A butterfly valve's stainless stem, 12.9 mm in diameter, needs a bearing where it leaves the body towards the handle. We build 200 valves a year, with one of these in each.

Take distances along the stem from the pipe axis. The body is split through the stem axis and forms a 16 mm round hole. The rubber seat's outside is at 32 mm, and the bearing must back it there. The body's painted flat is at 45 mm, and the back of the turning handle at 46 mm; the handle must never rub the paint.

A notch in both halves, 4 mm wide and centred at 38.75 mm, reaches 9.2 mm from the stem axis and can hold the bearing in place.

The stem pushes sideways with 0.92 kN and makes quarter turns about twenty times a day, greased, at up to 95 °C.

Slow quarter turns under load, against a stainless stem, suit greased phosphor bronze. The sleeve is turned from rod and parted off.

It is 13.5 mm long and runs from the seat at 32 mm to 45.5 mm. That puts it 0.5 mm proud of the painted flat, so a handle pushed inwards meets bronze before paint.

The 13 mm bore gives the stem 0.1 mm of play, and the 15.95 mm outside drops into the 16 mm hole as the body closes. Between end chamfers the load is 920 N / (12.9 × 12.9 mm) = 5.5 MPa, which is light for bronze.

A collar 18 mm across and 3.8 mm wide sits in the notch with 0.2 mm of play, so the sleeve can't creep out along the stem. The collar is at mid-length and both ends have the same 0.3 mm chamfer, so the sleeve can't be fitted the wrong way round.

The model, in CadQuery:

```python
"""Long sleeve, along z. The end that backs the seat is at z = 0, 32 mm from the pipe axis."""

import cadquery as cq

EDGE = 0.3                                    # broken edges
FLAT_Y = 45
POCKET_D = 64
SLEEVE_D, SLEEVE_BORE, COLLAR_D, COLLAR_W = 15.95, 13, 18, 3.8
LONG_SLEEVE_L = FLAT_Y + 0.5 - POCKET_D / 2   # it stands proud of the flat and keeps the lever off the paint
COLLAR_Z = (LONG_SLEEVE_L - COLLAR_W) / 2     # in its middle, so that it goes in either way round
length = LONG_SLEEVE_L

collar = cq.Workplane("XY", origin=(0, 0, COLLAR_Z)).circle(COLLAR_D / 2).extrude(COLLAR_W)

result = (
    cq.Workplane("XY")
    .circle(SLEEVE_D / 2)
    .extrude(length)
    .union(collar)
    .faces(">Z")
    .workplane(origin=(0, 0, 0))
    .hole(SLEEVE_BORE)
    .faces("<Z or >Z")
    .edges()
    .chamfer(EDGE)
)
```
